The roof electronics of a laboratory cabinet need a floor. It lies on two beams and closes off the working space below.

Datum: top face, middle of the cabinet; y runs to the back.

- Beams 40 mm wide at y = -255 and 95, with M5 threads at x = -405, 80 and 405. Plates on the beams' ends begin at x = ±440.
- Computer, 7.5 kg, 226 x 300 mm, centred at (283, -95); M4 threads at ±90, ±110.
- Power supply, 2 kg, centred at (-230, 120); M4 threads at ±45, ±120.
- Circuit board at (0, 200), M3 at ±65, ±60. A cover's flanges take M4 at (-356, -200), (-356, 270), (161, 130) and (161, 270).
- Lamp underneath at y = 300, M3 at x = ±380.
- A clip for the mains lead takes M4 at (-197, 312).
- A cable harness 49 mm wide rises at x = -80 along the back wall, y = 346. A rubber trim, 1.5 mm thick, guards it from the sheet's edge.
- The front must stay behind y = -342, the back of the door's pane.

It needs an earth point. 250 a year.

Steel sheet of 2 mm carries this load and gives the electronics an earthed floor. It is cut by laser, folded and powder coated, with bare metal left at the earth point.

The worst place is under the computer, between the beams. A strip as wide as its case, 226 mm, with 75 N over 310 mm, sags 0.9 mm at 19 MPa, and the sheet beside it helps.

The shelf is 872 mm wide, 4 mm clear of the end plates. Its sides turn up 16 mm. The front edge overhangs its beam by 55 mm, so it has a lip 50 mm deep, turned down, which keeps it straight.

A notch at the back, 56 mm wide, lets the harness through; inside the trim it has 2 mm to spare on each side. Computer and supply are screwed from below through plain holes. For the cover, board, lamp, mains clip and earth lead the shelf itself must hold the threads. Its 2 mm would give under three turns of an M4, so clinch nuts are pressed in.

The model, in build123d:

```python
"""Shelf."""

import copy
from build123d import *

RIGHT = (1, 0, 0)
BACK = (0, 1, 0)
UP = (0, 0, 1)
DOWN = (0, 0, -1)
CUT = Mode.SUBTRACT
PLATE = 10
SKIN, THIN = 2, 1.5  # sheet of the shelf; of the cover on it
FRAME_BACK = 346
MIDDLE_Z, UPPER_Z, SHELF_Z = 520, 1046, 1482  # heights in the cabinet; the last is the shelf's top face
HARNESS_AT = (-80, 333)
HARNESS_W = 56
SHELF_NOTCH = HARNESS_AT[1] - 22
FLOOR_Z = 54
FLOOR_T = 6
FLOOR_TOP = FLOOR_Z + FLOOR_T
BEAM_H = 30
BEAM_Y = (-255, 95)
CARD_GANTRY_Z, PIPETTE_GANTRY_Z = 916, SHELF_Z - SKIN - BEAM_H
BOARDS, BOARD_T, BOARD_EDGE, BOARD_LIFT = {"Axis": (100, 70), "Power": (140, 130)}, 1.6, 5, 6
SHELF_HALF, SHELF_FRONT, SHELF_LIP, SHELF_POST_X = 436, -330, 50, (-405, 80, 405)
BOX_X = (-345, 150)
COMPUTER_AT = (283, -95)
SUPPLY_AT = (-230, 120)
CLIP_T = 1.2
CLIP_REACH = 12
AXES = {"x": (Plane.YZ, 1, RIGHT), "y": (Plane.XZ, -1, BACK), "z": (Plane.XY, 1, UP)}
CLEARANCE = {2.5: 2.9, 3: 3.4, 3.5: 3.9, 4: 4.5, 5: 5.5, 6: 6.6}
CLINCH = {3: (4.2, 6.3, 1.5), 4: (5.4, 7.9, 2)}  # self-clinching nuts: hole, body and its height
STANDING = (Align.CENTER, Align.CENTER, Align.MIN)


def about(middle, size):
    return middle - size / 2, middle + size / 2


def facing(point, way):
    """A place at the point whose z looks along the way."""
    return Location(Plane(point, z_dir=way))


def section(axis, at):
    plane, sign, _ = AXES[axis]
    return plane.offset(sign * at)


def prism(axis, span, corners, mode=Mode.ADD):
    """An outline across the axis, extruded over the span. A corner's third number rounds it."""
    with BuildPart() as solid:
        with BuildSketch(section(axis, min(span))) as outline:
            Polygon(*[c[:2] for c in corners], align=None)
            for u, v, radius in (c for c in corners if len(c) == 3):
                fillet(outline.vertices().sort_by_distance((u, v, 0))[0], radius)
        extrude(amount=abs(span[1] - span[0]), dir=AXES[axis][2])
    add(solid.part, mode=mode)


def rounded(u, v, radius):
    """The corners of a rectangle with round corners."""
    return [(u[0], v[0], radius), (u[1], v[0], radius), (u[1], v[1], radius), (u[0], v[1], radius)]


def folded(axis, span, path, t):
    """A strip of sheet bent at right angles. One face follows the path, with the metal on its left.
    The inside radius is t, or a corner's third number."""
    points = [Vector(*p[:2]) for p in path]
    ways = [(b - a).normalized() for a, b in zip(points, points[1:])]
    lefts = [Vector(-w.Y, w.X) * t for w in ways]
    near, far = [path[0]], [tuple(points[0] + lefts[0])[:2]]
    for k, corner in enumerate(path[1:-1], 1):
        inside = corner[2] if len(corner) == 3 else t
        radii = (inside + t, inside) if ways[k - 1].cross(ways[k]).Z > 0 else (inside, inside + t)
        near.append((*corner[:2], radii[0]))
        far.append((*tuple(points[k] + lefts[k - 1] + lefts[k])[:2], radii[1]))
    prism(axis, span, [*near, path[-1], tuple(points[-1] + lefts[-1])[:2], *far[::-1]])


def inset(span, by):
    return span[0] + by, span[1] - by


def relief(t):
    """How far a flange stops short of the corner where it meets another."""
    return 2 * t + 1


def grid(x, y, z):
    """Every point with one of those x, y and z."""
    x, y, z = ([v] if isinstance(v, (int, float)) else v for v in (x, y, z))
    return [(a, b, c) for a in x for b in y for c in z]


class Screws:
    """A row of like screws. Each enters its thread at one of the mouths, along the way, and clamps a grip of that thickness."""

    def __init__(self, kind, d, length, mouths, way, grip):
        self.kind, self.d, self.length, self.grip = kind, d, length, grip
        self.places = [facing(p, -Vector(way)) for p in mouths]

    def at(self, *places):
        """The row, once in each of the places."""
        row = copy.copy(self)
        row.places = [a * b for a in places for b in self.places]
        return row

    def within(self, place):
        """The row as a piece that stands at the place sees it."""
        return self.at(place.inverse())

    def both_sides(self):
        row = copy.copy(self)
        flip = lambda v: (-v.X, v.Y, v.Z)
        row.places = self.places + [facing(flip(p.position), flip(p.z_axis.direction)) for p in self.places]
        return row

    def of_side(self, side):
        row = self.both_sides()
        row.places = [p for p in row.places if p.position.X * side > 0]
        return row


def clear(*rows):
    """Clearance holes for the rows' screws."""
    for row in rows:
        with Locations(*row.places):
            Cylinder(CLEARANCE[row.d] / 2, row.grip, align=STANDING, mode=CUT)
        if row.kind == "Countersunk":
            sink = 1.12 * row.d
            with Locations(*[p * Pos(0, 0, row.grip - sink) for p in row.places]):
                Cone(0, sink, sink, align=STANDING, mode=CUT)


def clinch(*rows, through):
    """Holes in sheet for the rows' self-clinching nuts."""
    for row in rows:
        with Locations(*[p * Rot(180, 0, 0) for p in row.places]):
            Cylinder(CLINCH[row.d][0] / 2, through, align=STANDING, mode=CUT)


FLOOR, MIDDLE, UPPER, SHELF = (Pos(0, 0, z) for z in (FLOOR_TOP, MIDDLE_Z, UPPER_Z, SHELF_Z))
GANTRIES = [Pos(0, 0, z) for z in (CARD_GANTRY_Z, PIPETTE_GANTRY_Z)]
BEAMS = [Pos(0, y, 0) for y in BEAM_Y]
POWER_BOARD = Pos(0, 200, 0)


def seat(origin, along, up):
    """The place of a rail, sensor or board: x runs along, z stands off its seat."""
    return Location(Plane(origin, x_dir=along, z_dir=up))


def board_screws(name, length):
    w, l = BOARDS[name]
    return Screws("Button", 3, length, grid(about(0, w - 2 * BOARD_EDGE), about(0, l - 2 * BOARD_EDGE), 0), DOWN, BOARD_LIFT + BOARD_T)


CLIP_SCREW = Screws("Button", 4, 8, [(CLIP_REACH, 0, 0)], DOWN, 2 * CLIP_T)
LAMP_SCREWS = Screws("Button", 3, 12, grid((-380, 380), 0, 0), DOWN, 6)
LIGHT_BARS = {"Upper deck": seat((0, 312, -PLATE), RIGHT, DOWN), "Shelf": seat((0, 300, -SKIN), RIGHT, DOWN)}
SHELF_SCREWS = Screws("Cap", 5, 10, grid(SHELF_POST_X, 0, BEAM_H), DOWN, SKIN)
BOX_SCREWS = Screws("Button", 4, 6, grid(BOX_X[0] - 11, (-200, 270), 0) + grid(BOX_X[1] + 11, (130, 270), 0), DOWN, THIN)
COMPUTER_SCREWS = Screws("Button", 4, 8, grid((-90, 90), (-110, 110), 0), UP, SKIN)
SUPPLY_SCREWS = Screws("Button", 4, 6, grid((-45, 45), (-120, 120), 0), UP, SKIN)
SHELF_EARTH_SCREW = Screws("Cap", 4, 6, [(-325, 282, 0)], DOWN, 1)
SHELF_CLIP = seat((-197, 300, 0), BACK, UP)
SHELF_NUTS = BOX_SCREWS, LAMP_SCREWS.at(LIGHT_BARS["Shelf"]), board_screws("Power", 12).at(POWER_BOARD), SHELF_EARTH_SCREW, CLIP_SCREW.at(SHELF_CLIP)


def harness_notch(front, z, grow=0, mode=CUT):
    prism("z", z, rounded(about(HARNESS_AT[0], HARNESS_W + 2 * grow), (front - grow, FRAME_BACK + 20), 5 + grow), mode)


x, end = (-SHELF_HALF, SHELF_HALF), FRAME_BACK - 2
with BuildPart() as shelf:
    folded("y", (SHELF_FRONT + relief(SKIN), end), [(x[0], 16), (x[0], -SKIN), (x[1], -SKIN), (x[1], 16)], SKIN)
    folded("x", inset(x, relief(SKIN)), [(0, 0), (SHELF_FRONT, 0), (SHELF_FRONT, -SHELF_LIP)], SKIN)
    harness_notch(SHELF_NOTCH, (-SKIN, 0))
    clear(SHELF_SCREWS.at(*BEAMS).at(GANTRIES[1]).within(SHELF), COMPUTER_SCREWS.at(Pos(*COMPUTER_AT)), SUPPLY_SCREWS.at(Pos(*SUPPLY_AT)))
    clinch(*SHELF_NUTS, through=SKIN)

result = shelf.part
```
